Left shin of a 58 kg walking robot, 100 a year. Datum: knee centre; x to the robot's left, y back, z up.

The knee pin is 12 mm, along x. The thigh's bearing rings end at x = ±10, with its plates beyond them. A link 10 mm thick, centred on x = −1.3, loads a stepped pin (12 and 10 mm) at y = 17.2, z = −41.6 with up to 10 kN, and swings back 135°.

Two ankle drives, 70 mm across and 60 long, have output faces at x = −27 looking right (y = 8, z = −125) and x = 29 looking left (y = 8, z = −205). Each has a 54 mm spigot from 1 to 9 mm behind its face, six M3 on a 62 mm circle, and a 2.5 mm dowel on that circle at y = 39.

The ankle axis is at z = −345: two 10 × 22 × 6 bearings, outer faces at x = ±23, hold a cross 30 mm wide. A cover screws on with M3 from both sides at (y, z) = (−22, −78) and (−14, −258). A clip for the ankle drives' cable screws on with M3 from the left at (−25, −67).

One 7075 billet keeps knee, drives and ankle in line without joints, so I mill the shin whole.

The head is 20 mm wide to fit between the bearing rings. A 10.6 mm slot gives the link 0.3 mm each side and leaves cheeks of 6 and 3.4 mm, so the pin is held at both ends. The 10 mm step is 2.8 mm long with a 0.3 mm chamfer, so it bears on 2.5 mm of the thick cheek: 5 kN / 25 mm² is 200 MPa.

The drives sit in 73 mm bores, 80 mm apart, which leaves a 7 mm web between them. Each screws to an 8 mm wall, one on the right and one on the left. The bores break out at the back, and a 7.5 mm spine closes the front. Metal beside each drive that carries nothing is cut away, which thins the web to 3.5 mm beyond x = ±8.

At the ankle, a fork 32 mm wide inside clears the cross by 1 mm a side. Its 7 mm cheeks take the bearings 6 mm deep, against a 1 mm lip.

CAD program (FreeCAD, mm):

```python
"""Left shin frame."""

import math
import FreeCAD as App
import Part
from FreeCAD import Vector

X, Y, Z = Vector(1, 0, 0), Vector(0, 1, 0), Vector(0, 0, 1)
SHIN = 345


class Thread:
    def __init__(self, pitch, clear, sink):
        self.pitch, self.clear, self.sink = pitch, clear, sink


class Stack:
    def __init__(self, face, shoulder, pin):
        self.face, self.shoulder, self.pin = face, shoulder, pin


class Drive:
    def __init__(self, d, nose, mount, mount_circle, stack):
        self.d, self.nose, self.mount, self.mount_circle, self.stack = d, nose, mount, mount_circle, stack


class Seat:
    def __init__(self, origin, x_dir, z_dir):
        self.origin, self.x_dir, self.z_dir = origin, x_dir, z_dir

    def from_local_coords(self, x, y, z):
        return self.origin + self.x_dir * x + self.z_dir.cross(self.x_dir) * y + self.z_dir * z


METRIC = {3: Thread(0.5, 3.4, 6.2)}
SUNK = 0.3  # a head lies this far under the face
SEAT = 0.02  # an N7 bore over 18 is so much under its bearing
LEAD_IN = 0.5  # the chamfer at a bore's mouth
BEARINGS = {"6900": (10, 22, 6), "GE12": (12, 22, 7)}
ARM_STACK = Stack(1, 9, (2.5, 14))
SMALL = Drive(70, 54, 3, 62, ARM_STACK)
ANKLE_SEATS = (Seat(Vector(-27, 8, -125), -Y, -X), Seat(Vector(29, 8, -205), -Y, X))  # from the knee
KNEE_CRANK, KNEE_CRANK_DOWN = 45, 67.5  # radius; angle under the horizontal with the knee straight
KNEE_CHEEK, KNEE_SLOT, KNEE_FORK = 6, 10.6, 20  # the forks of crank and shin, from their outer side
LINK_PIN_D = 12
LINK_PIN_END = 10
LINK_PIN_SEAT = 3
SHIN_SCREWS = ((-22, -78), (-14, -258))
SHIN_CLIP = Vector(8, -25, -67)  # its tapped hole
SKETCH_TURNS = {"x": App.Rotation(Vector(1, 1, 1), 120), "y": App.Rotation(X, 90)}
WAYS = {"x": X, "y": Y}


def polar(r, degrees):
    return r * math.cos(math.radians(degrees)), r * math.sin(math.radians(degrees))


def belt(*wheels):
    """The face inside a belt that runs anticlockwise round circles (u, v, r); a negative r is a hollow corner."""
    normals, edges = [], []
    for a, b in zip(wheels, wheels[1:] + wheels[:1]):
        normals.append(math.atan2(b[1] - a[1], b[0] - a[0]) - math.acos(round((a[2] - b[2]) / math.dist(a[:2], b[:2]), 12)))
    on = lambda w, t: Vector(w[0] + w[2] * math.cos(t), w[1] + w[2] * math.sin(t), 0)
    for k, w in enumerate(wheels):
        t0, t1 = normals[k - 1], normals[k]
        if w[2]:
            turn = (t1 - t0) % math.tau - (math.tau if w[2] < 0 else 0)
            edges.append(Part.Arc(on(w, t0), on(w, t0 + turn / 2), on(w, t1)).toShape())
        a, b = on(w, t1), on(wheels[(k + 1) % len(wheels)], t1)
        if (b - a).Length > 1e-6:
            edges.append(Part.LineSegment(a, b).toShape())
    return Part.Face(Part.Wire(edges))


def outline(*corners, r=0):
    """A polygon through (u, v) or (u, v, radius) with rounded corners."""
    if sum(a[0] * b[1] - a[1] * b[0] for a, b in zip(corners, corners[1:] + corners[:1])) < 0:
        corners = corners[::-1]
    wheels = []
    for k, c in enumerate(corners):
        p, radius = Vector(c[0], c[1], 0), c[2] if len(c) > 2 else r
        a, b = ((Vector(q[0], q[1], 0) - p).normalize() for q in (corners[k - 1], corners[(k + 1) % len(corners)]))
        centre = p + (a + b).normalize() * (radius / math.sin(math.acos(a.dot(b)) / 2))
        wheels.append((centre.x, centre.y, math.copysign(radius, b.cross(a).z)))
    return belt(*wheels)


def rect(u0, v0, u1, v1, r=0):
    return outline((u0, v0), (u1, v0), (u1, v1), (u0, v1), r=r)


def pad(axis, a, b, face):
    """Extrudes a sketch along an axis from a to b; its u and v are the other two axes in the order x, y, z."""
    face.Placement = App.Placement(WAYS[axis] * a, SKETCH_TURNS[axis])
    return face.extrude(WAYS[axis] * (b - a))


def rod(at, way, d, length):
    return Part.makeCylinder(d / 2, length, at, way)


def holes(points, way, d, depth):
    return [rod(p, way, d, depth) for p in points]


def tapped(points, way, m, depth):
    """Blind threads, drilled three pitches deeper."""
    return holes(points, way, m, depth) + holes(points, way, m - METRIC[m].pitch, depth + 3 * METRIC[m].pitch)


def counterbored(points, way, m, depth):
    return holes(points, way, METRIC[m].clear, depth) + holes(points, way, METRIC[m].sink, m + SUNK)


def bored(at, way, d, depth):
    """A seat, from its mouth."""
    return [rod(at, way, d, depth), Part.makeCone(d / 2 + LEAD_IN, d / 2, LEAD_IN, at, way)]


def bolt_circle(seat, d, z=0, count=6, first=30):
    return [seat.from_local_coords(*polar(d / 2, first + k * 360 / count), z) for k in range(count)]


def mount_pin(size, seat, z):
    return seat.from_local_coords(-size.mount_circle / 2, 0, z)


def drive_mount(size, seat):
    """The bore for a drive's nose, its dowel's hole and the six sunk screws."""
    t = size.stack
    return (bored(seat.origin - seat.z_dir * t.shoulder, seat.z_dir, size.nose, t.shoulder - t.face)
            + counterbored(bolt_circle(seat, size.mount_circle, -t.face), -seat.z_dir, size.mount, t.shoulder - t.face)
            + holes([mount_pin(size, seat, -t.face)], -seat.z_dir, t.pin[0], t.shoulder - t.face))


def bearing_seat(number):
    outer = BEARINGS[number][1]
    return round(outer - (SEAT if outer > 18 else SEAT / 2), 2)


def link_pin_seat(at, way):
    """From a fork's outer face: the screw's head, the pin's end, and the pin itself in the far cheek."""
    return (holes([at], way, 12.5, KNEE_CHEEK - LINK_PIN_SEAT)
            + holes([at], way, LINK_PIN_END, KNEE_CHEEK)
            + bored(at + way * KNEE_FORK, -way, LINK_PIN_D, KNEE_FORK - KNEE_CHEEK - 1))


KNEE_LEVER = polar(KNEE_CRANK, -KNEE_CRANK_DOWN)
KNEE_LINK_X = KNEE_FORK / 2 - KNEE_CHEEK - KNEE_SLOT / 2


def shin_shell_spots():
    """x of the frame's face, the way that it looks, y and z."""
    return [(way * (26 if way == s else 8), way, y, z) for s, (y, z) in zip((-1, 1), SHIN_SCREWS) for way in (1, -1)]


(_, y, upper), (_, _, lower) = (tuple(seat.origin) for seat in ANKLE_SEATS)
frame = pad("x", -26, 26, belt((0, 0, 20), (-22, -80, 14), (-22, -240, 14), (-58, -312, -40), (0, -SHIN, 15), (58, -290, -40), (y, lower, 35.5),
                               (y, upper, 35.5), (66, -72, -36), (*KNEE_LEVER, 13)))
frame = frame.fuse(rod(Vector(26, y, lower), X, 70, ANKLE_SEATS[1].origin.x - ARM_STACK.face - 26)).removeSplitter()

cuts = []
for s in (1, -1):  # the head runs between the thigh's frames
    cuts.append(pad("x", s * KNEE_FORK / 2, s * 26, outline((-60, 40), (60, 40), (60, -102), (20, -62, 10), (-60, -62))))
    cuts.append(pad("x", s * 23, s * 26, rect(-60, -SHIN - 30, 60, -272)))
for floor, end in ((5, -57), (17, -74)):  # the knee link's slot
    cuts.append(pad("y", floor, 70, belt((KNEE_LINK_X, 40, KNEE_SLOT / 2), (KNEE_LINK_X, end, KNEE_SLOT / 2))))
cuts.append(pad("x", 8, 26, rect(-60, (upper + lower) / 2, 60, -62)))
cuts.append(pad("x", -26, -8, rect(-60, -272, 60, (upper + lower) / 2)))
for seat in ANKLE_SEATS:
    cuts += holes([seat.origin - seat.z_dir * ARM_STACK.shoulder], -seat.z_dir, SMALL.d + 3, 60)
    cuts += drive_mount(SMALL, seat)
cuts.append(pad("y", -40, 40, rect(-16, -SHIN - 30, 16, 43 - SHIN, 7)))
for s in (1, -1):
    cuts += bored(Vector(s * 23, 0, -SHIN), X * -s, bearing_seat("6900"), BEARINGS["6900"][2])
cuts += holes([Vector(-26, 0, -SHIN)], X, 18, 52)
cuts += bored(Vector(KNEE_FORK / 2, 0, 0), -X, BEARINGS["GE12"][0], KNEE_FORK)
cuts += link_pin_seat(Vector(KNEE_FORK / 2, *KNEE_LEVER), -X)
cuts += tapped([SHIN_CLIP], -X, 3, 10)
for x, way, y, z in shin_shell_spots():
    cuts += tapped([Vector(x, y, z)], X * -way, 3, 8.5)

for tool in cuts:
    frame = frame.cut(tool)

result = frame.removeSplitter()
Part.show(result)
```
